This rod links the piston of a robot's balancing cylinder to the eye on the arm; 400 a year. Taking the piston's face as datum, the eye's face stands 377 mm away, and both have M24 x 2 threads at least 38 mm deep, to be drawn up with 300 N m, which gives 62 kN of preload. In between, the rod slides some 250 mm through a guide with seals and a wiper for a 32 mm rod; fully in, the wiper stays 40 mm short of the eye. The oil only ever pulls the rod, with up to 49 kN, and dust settles on it outside.

Since the rod is only pulled, buckling doesn't matter and the thread ends decide. Each end has a 34 mm long stud with a 20 mm neck next to the shoulder, so the thread runs out cleanly and the shoulder seats flat. The neck is the weakest section: 62,000 / 314 = 197 MPa from the preload. While the thread is drawn up, about 160 of the 300 N m also twist the neck, the rest being friction at the shoulder: 160,000 / 1,571 = 102 MPa. Together that makes √(197² + 3 × 102²) = 265 MPa, which C45 bears, as it yields at 305 MPa even when only normalised.

The preload exceeds the 49 kN pull, so the shoulders stay closed and the threads see little change of load.

To tighten it, the rod needs a grip that never meets a seal. Two flats 27 mm apart and 16 mm long end 22 mm from the eye, so 18 mm remains to the wiper with the rod fully in.

The rod is turned and threaded and its flats are milled, then it is ground and hard-chromed with 20 µm, because dust on a soft surface would score it and then the seals. Threads, necks and shoulders are masked in the chrome bath: 20 µm on the flanks would add 80 µm to the pitch diameter, and the threads could jam.

The model, in OpenSCAD:

```openscad
// Piston rod.

$fn = 96;

ROD_D = 32;
PISTON_L = 54;
PISTON_BACK = 515;  // the distance from the piston's rear face to the middle of the rod eye's bore
ROD_EYE_NECK = 84;
ROD_THREAD = 24;
ROD_THREAD_L = 34;
ROD_L = PISTON_BACK - PISTON_L - ROD_EYE_NECK;

// One end of the rod, as [diameter, z]
ROD_END = [
    [ROD_THREAD - 4, -ROD_THREAD_L],
    [ROD_THREAD, 2 - ROD_THREAD_L],
    [ROD_THREAD, -6],
    [20, -6],
    [20, 0],
    [ROD_D - 2, 0],
    [ROD_D - 0.06, 3]
];

ROD_ACROSS = 27;
ROD_FLAT_L = 16;

// A solid of revolution; steps run from one end of its axis to the other.
module round_body(steps) {
    rotate_extrude()
        polygon([
            [0, steps[0][1]],
            for (s = steps) [s[0] / 2, s[1]],
            [0, steps[len(steps) - 1][1]]
        ]);
}

module spanner_flats() {
    for (k = [1, -1])
        translate([k * ROD_D / 2, 0, ROD_L - 6 - ROD_FLAT_L / 2])
            cube([ROD_D - ROD_ACROSS, ROD_D + 2, ROD_FLAT_L], center = true);
}

difference() {
    round_body([
        each ROD_END,
        for (i = [len(ROD_END) - 1 : -1 : 0]) [ROD_END[i][0], ROD_L - ROD_END[i][1]]
    ]);
    spanner_flats();
}
```
